- Holds the two side frames of a hanging chair apart and square to each other. Two a chair, 40,000 a year.
- Datum: the chair's middle plane. The posts' inner faces are 266 mm to each side. They are tube edges only 14 mm wide, running nearly upright.
- Between the part and each post sits a solid aluminium end block, 14 mm thick, with a 40 × 14 mm face whose long side runs up the post. The block covers the part's end and is welded to it. An M8 thread runs right through the block's middle, and one bolt in it clamps the block to the post with 7.5 kN.
- Load: 700 N on one armrest, 46.5 mm outside the links that carry the frame, twists the frame with 33 Nm. The part must resist this.
- Outdoors, behind and below the seat.

What matters here is stiffness in the upright plane, so I stand a flat tube on edge: 40 mm up the post and 14 mm fore and aft, the same outline as the end blocks. It is extruded 6063, sawn square to 504 mm. With two 14 mm blocks that fills the 532 mm between the posts.

If one rail takes the whole 33 Nm, its modulus of about 2,100 mm³ gives 16 MPa. The joint matters more, since one bolt holds each end. Clamped with 7.5 kN, the 40 mm face would tip over its edge at 7,500 × 20 mm = 150 Nm, but it starts to open at a third of that, 7,500 × 40 mm / 6 = 50 Nm. The 33 Nm is below this too, so it stays shut.

The section has three separate cavities. The blocks seal the outer two at both ends, and the middle one once the bolts fill their threads. A 3 mm vent into each, at mid-length in one wide face, lets hot air out during welding.

The model, in CadQuery:

```python
"""Cross rail, drawn on end: Z runs across the chair, with 0 in its middle plane, and X runs along the post."""

import cadquery as cq

TUBE_W, TUBE_T, TUBE_R = 40, 14, 1
TUBE_WALL, TUBE_EDGE, TUBE_WEB, CAVITY_R = 1.9, 3, 1.4, 0.5  # three cavities
GROOVE_X, GROOVE_R = 6.4, 0.6
CAVITY_X = (TUBE_W - 2 * TUBE_EDGE + TUBE_WEB) / 3
CAVITY = (CAVITY_X - TUBE_WEB, TUBE_T - 2 * TUBE_WALL)
VENT_D = 3  # vents for welding
ARCH_X = 193
LINK_T = 14
FLANGE_T = 1
COLLAR_L = 18
END_PLAY = 0.5  # sideways play on each side of a link
LINK_GAP = COLLAR_L + END_PLAY + FLANGE_T
LINK_X = ARCH_X + TUBE_W / 2 + LINK_GAP + LINK_T / 2
LOOP_X = LINK_X + LINK_T / 2 + LINK_GAP + TUBE_W / 2
BLOCK_L = 14
CROSS_L = 2 * (LOOP_X - BLOCK_L) - TUBE_W

grooves = (
    cq.Workplane("XY")
    .rarray(2 * GROOVE_X, TUBE_T, 2, 2)
    .circle(GROOVE_R)
    .extrude(CROSS_L / 2, both=True)
)
cavities = (
    cq.Workplane("XY")
    .rarray(CAVITY_X, 1, 3, 1)
    .box(*CAVITY, CROSS_L)
    .edges("|Z")
    .fillet(CAVITY_R)
)
# a vent into each cavity, through the wide face at -Y
vents = (
    cq.Workplane("XZ", origin=(0, -TUBE_T / 2, 0))
    .rarray(CAVITY_X, 1, 3, 1)
    .circle(VENT_D / 2)
    .extrude(-TUBE_T / 2)
)

rail = (
    cq.Workplane("XY")
    .box(TUBE_W, TUBE_T, CROSS_L)
    .edges("|Z")
    .fillet(TUBE_R)
    .cut(grooves)
    .cut(cavities)
    .cut(vents)
)

result = rail
```
